At the top of a plunger gauge, this guide is the upper bearing of a hardened steel spindle that slides 10.5 mm, dry, with no more than 0.03 mm of play on its 3.79 mm tail. Heights are from the dial's centre: the aluminium case offers a 6.5 mm bore from y = 19.3 up to a seat at y = 24, in an 8.2 mm spot face 1.5 mm deep; the spindle's 4.49 mm step must be stopped at y = 20, with up to 100 N pushing upward, and a rubber ring about 6.8 mm across lands from above at y = 24.6 each time the spindle is let go. We need 30,000 a year.

The guide is a bearing and both end stops in one piece. Free-cutting brass C360 turns quickly and runs dry against hardened steel, so no separate liner is needed.

The spigot is 6.52 mm across for a press fit in the 6.5 mm bore, and starts at 6.2 mm as a lead-in. It is 4 mm long, from the seat at 24 down to 20, so its end face is the spindle's upper stop. The 100 N push tries to drive the guide out, and the 3.6 mm of full-diameter press length has to hold it.

The collar is 7.2 mm across, which covers the rubber ring and clears the spot face. It is 0.6 mm thick, which puts its top at 24.6.

The 3.8 mm bore runs through all 4.6 mm. Spigot, bore and stop face are cut in one chucking, so they are true to each other; the bore is lapped after pressing.

The model, in OpenSCAD:

```openscad
// Upper guide, upside down: z = 0 is the case's seat at y = 24, and z points down into the bore.

$fn = 96;

FINE_TIGHT = 0.02;
SPINDLE_TOP = 26.1;
TAIL_D = 3.8;
STEP_Y = 9.5;
TRAVEL = 10.5;  // 10 of range, with spare at both ends
SEAT_D = 6.5;
COLLAR_D = 7.2;  // of the upper guide
TOP_SHOULDER = 24;
BUFFER_CORD = 1.5;

// Revolves a half section, given as [diameter, z], about the z axis.
module turn(points) {
    rotate_extrude()
        polygon([for (p = points) [p[0] / 2, p[1]]]);
}

// in the upper guide
STOP_FACE = TOP_SHOULDER - (STEP_Y + TRAVEL);
COLLAR_END = TOP_SHOULDER - (SPINDLE_TOP - BUFFER_CORD);

GUIDE_SEAT = [
    [SEAT_D - 0.3, STOP_FACE],
    [SEAT_D + FINE_TIGHT, STOP_FACE - 0.4],
    [SEAT_D + FINE_TIGHT, 0]
];

module guide() {
    turn(concat(
        [[TAIL_D, STOP_FACE]],
        GUIDE_SEAT,
        [[COLLAR_D, 0], [COLLAR_D, COLLAR_END], [TAIL_D, COLLAR_END]]
    ));
}

guide();
```
